A control board of 20 × 42 × 1 mm has to sit insulated on the flat aluminium frame of an artificial hand, while its hot area touches the frame through a soft pad 1.7 mm thick that wants squeezing by about a quarter. From the board's centre and underside, x across and y along, the pad covers x -3 to 8 and y 7 to 13 mm, and two M2 screws pass through board and carrier into the frame at (-6.8, 9.5) and (6.8, -9). Below the board the frame has an opening, x 1 to 10.4 and y -30.5 to -21.8 mm. A 2.4 mm cable comes in over the board's lower end at x 3.6, 2 mm above the underside, and moves whenever the wrist bends, which its plug must not feel; 100 a year are needed, for a dry but warm place under a shell.

The pad sets the thickness: squeezed by a quarter, 1.7 mm becomes 1.3 mm, so the floor between board and frame is 1.3 mm. A window 0.8 mm larger than the pad all round lets it through and gives it room for the squeeze: the pad keeps its volume, so its 66 mm² spread to 86 mm² at 1.3 mm. A window only 0.4 mm larger would have 80 mm² and be too tight; this one has 96 mm² and leaves ribs of 1 mm to its neighbours. Three more windows save mass.

PA12 insulates, and sintering makes the thin floor, the windows and the clip in one piece without a tool. A rim on three sides, 0.9 mm high, places the board with 0.2 mm of play. The two screws clamp board and carrier together through 2.4 mm holes.

Beyond the lower end, a tongue carries a clip 3 mm long. Its bore is the cable's own 2.4 mm, at the height where the cable leaves its plug, so the cable runs in straight. The clip's mouth is 1.8 mm wide: the cable is pressed in from above and stays there. The tongue hangs over the frame's opening, though: 10 N on the clip, 5.8 mm from the root, bend its 4.6 × 1.3 mm section with 45 MPa, about all that sintered PA12 bears. So while the cable is pressed in, a flat hook, passed through the 4.5 mm gap beside the tongue, must hold it from behind.

The clip takes light sideways tugs only: 5 N toward the frame already bend the tongue with 22 MPa, so the cable must be laid slack enough for the fully bent wrist. Along the cable, friction alone would let a pull reach the plug, since a bore of the cable's own size hardly squeezes it. So two adhesive-lined shrink sleeves go onto the cable before its plug does, 2 mm long, 3.5 mm apart and with a wall of 0.5 to 0.7 mm, and one bears on each end of the clip. The cable can still slide by 0.5 mm, so its wires get 1 mm of slack between clip and plug. A pull of 10 N along the cable, 2.65 mm above the middle of the tongue's section, loads the tongue with 22 MPa and a sleeve's glue with 0.7 MPa. Whether the glue holds that on the cable's jacket, in the warmth under the shell, is to be tested.

The part in build123d (millimetres):

```python
"""Board carrier."""

from collections import namedtuple
from build123d import *

CUT = Mode.SUBTRACT
PX = (1, 0, 0)
PY = (0, 1, 0)
PZ = (0, 0, 1)
FRAME_BACK = 8
BOARD_SIZE = (20, 42)
BOARD_T = 1
BOARD_Y = 9.3
WRIST_CABLE_D = 2.4
CABLE_CLIP = (-29.5, -26.5)
BOARD_HOLES = [(-6.8, 9.5), (6.8, -9)]  # holes: across and along the board
THERMAL_PAD = (-3, 8, 7, 13)
SOCKETS = {"Supply socket": (3.6, -17.1, 9.8, 6.1, 2), "Sensor socket": (-6.2, -17.9, 5, 4.3, 2.9), "Motor socket": (2.9, 17.1, 6.8, 6.1, 2)}  # place on the board, width, depth, height


def outline(plane, points):
    """A polygon on a plane; a third number rounds that corner."""
    with BuildSketch() as sketch:
        Polygon(*[p[:2] for p in points], align=None)
        for p in points:
            if len(p) > 2:
                fillet(sketch.vertices().sort_by_distance((p[0], p[1], 0))[0], p[2])
    return plane * sketch.sketch


def prism(axis, points, start, end, mode=Mode.ADD):
    """An outline extruded along an axis. Its points are (y, z), (x, z) or (x, y)."""
    plane, way = {"x": (Plane.YZ.offset(start), PX), "y": (Plane.XZ.offset(-start), PY), "z": (Plane.XY.offset(start), PZ)}[axis]
    return extrude(outline(plane, points), end - start, dir=way, mode=mode)


def rectangle(u0, u1, v0, v1, r=0):
    return [(u, v, r) if r else (u, v) for u, v in ((u0, v0), (u1, v0), (u1, v1), (u0, v1))]


def turned(profile, at=(0, 0, 0), along=PZ, mode=Mode.ADD):
    """A profile of (radius, height) revolved about an axis."""
    frame = Plane(origin=at, z_dir=along)
    return revolve(frame.location * outline(Plane.XZ, profile), Axis(at, along), mode=mode)


Drilling = namedtuple("Drilling", "at along d depth tap thread ream sink", defaults=(0, 0, False, 0))
DRILL_POINT = 0.3  # height of a 118 degree point, in diameters


def drill(holes):
    """Holes: finished diameter and full depth, tap size and thread length, countersink diameter."""
    for h in holes:
        mouth = (h.tap or h.d) / 2
        wall = [(h.sink / 2, -0.5), (h.sink / 2, 0), (mouth, h.sink / 2 - mouth)] if h.sink else [(mouth, -0.01)]
        if h.tap and h.thread < h.depth:
            wall += [(mouth, h.thread), (h.d / 2, h.thread)]
        end = mouth if h.thread >= h.depth else h.d / 2
        turned([(0, wall[0][1]), *wall, (end, h.depth), (0, h.depth + DRILL_POINT * h.d)], h.at, h.along, CUT)


(w, h), floor = (BOARD_SIZE[0] / 2, BOARD_SIZE[1] / 2), FRAME_BACK - BOARD_Y
u, cable = SOCKETS["Supply socket"][0], BOARD_T + SOCKETS["Supply socket"][4] / 2
with BuildPart() as carrier:
    prism("z", rectangle(-w - 0.2, w + 1.1, -h - 1.2, h + 1.2, 2), floor, BOARD_T - 0.1)
    prism("z", rectangle(-w - 2, w + 0.2, -h - 0.2, h + 0.2, 1), 0, BOARD_T, CUT)
    for v0, v1 in ((-h + 2, -13), (-5, THERMAL_PAD[2] - 1.8), (THERMAL_PAD[3] + 1.8, h - 2)):
        prism("z", rectangle(-w + 2, w - 2, v0, v1, 1.5), floor, 0, CUT)
    prism("z", rectangle(*(edge + 0.8 * way for edge, way in zip(THERMAL_PAD, (-1, 1, -1, 1))), 0.5), floor, 0, CUT)  # the squeezed pad spreads in here
    prism("z", rectangle(u - 2.3, u + 2.3, CABLE_CLIP[0], -h - 1), floor, 0)  # tongue for the clip that holds the wrist cable
    prism("z", rectangle(u - 2.3, u + 2.3, *CABLE_CLIP), 0, cable + 1.4)  # a shrink sleeve on the cable bears on each end
    turned(rectangle(0, WRIST_CABLE_D / 2, *CABLE_CLIP), (u, 0, cable), PY, CUT)
    prism("z", rectangle(u - 0.9, u + 0.9, *CABLE_CLIP), cable, cable + 2, CUT)
    drill([Drilling((*hole, floor), PZ, 2.4, -floor) for hole in BOARD_HOLES])

result = carrier.part
```
